Backlash in the camera head's swivel gears shows as a shaking picture. The fitter needs a way to set it.

The gears have module 0.5, a 20° pressure angle and a nominal centre distance of 15 mm. The motor's gear sits on a printed frame, screwed to the floor of the head. Packing under the frame's foot moves the gears together by its own thickness. Printed frames need between 0.1 and 0.5 mm.

Datum: the middle of the floor. The floor is 46 mm round with flats at x ±19 and 6.5 mm corner radii. The foot covers x ±13 over nearly the full height. Two M2 screws pass at (x, z) = (9, 17) and (−9, −17). The packing goes in through the open front of the head, before the frame. Dry, 120 heads a year.

Each 0.1 mm of packing changes the backlash by 2 x 0.1 x tan 20° = 0.07 mm, so thin sheet in steps is fine enough. The drawn piece is 0.3 mm, the middle of the range; the fitter picks from 0.1 to 0.5 mm.

Two loose washers would be hard to keep in place inside a 46 mm room, so this is one plate. It follows the floor's outline with 0.4 mm of play and finds its own position to within that play. Its 3 mm holes leave the M2 screws free even when the plate lies to one side. But the plate can also turn by about 2.2°, which moves the holes by 19.2 x tan 2.2° = 0.7 mm, more than the 0.5 mm they have to spare. So the fitter lines them up with the threads in the floor before the frame goes in.

It is cut by laser from stainless 304 shim stock. The stock already has an exact thickness, and a new outline or thickness costs no tool.

The part in FreeCAD (millimetres):

```python
"""Frame shim, drawn flat from the middle of the floor: X is the head's x, Y is its z, and Z points to the open front."""

import FreeCAD as App
import Part
from FreeCAD import Vector

BOTH = (1, -1)
CLEAR = {1.6: 1.9, 2: 2.4, 2.5: 2.9, 3: 3.4, 4: 4.5, 5: 5.5, 6: 6.6, 8: 9}


def discs(d, centres, height):
    return [Part.makeCylinder(d / 2, height, Vector(x, y, 0)) for x, y in centres]


def flatted(d, flat, height):
    """A round section with two flats at that distance from its middle, on the first axis."""
    box = Part.makeBox(2 * flat, 2 * d, height, Vector(-flat, -d, 0))
    return Part.makeCylinder(d / 2, height).common(box)


HEAD_BORE = 46
HEAD_ROOM_HALF = 19
HEAD_FRAME_SCREWS = [(s * 9, s * 17) for s in BOTH]
SHIM_T = 0.3  # picked from 0.1 to 0.5, to set the swivel gears' backlash


def head_room(height, inset=0):
    room = flatted(HEAD_BORE - 2 * inset, HEAD_ROOM_HALF - inset, height)
    corners = [e for e in room.Edges if e.BoundBox.ZLength > height / 2]
    return room.makeFillet(6.5, corners)


shim = head_room(SHIM_T, 0.4)
shim = shim.cut(discs(CLEAR[2] + 0.6, HEAD_FRAME_SCREWS, SHIM_T))

result = shim
Part.show(result)
```
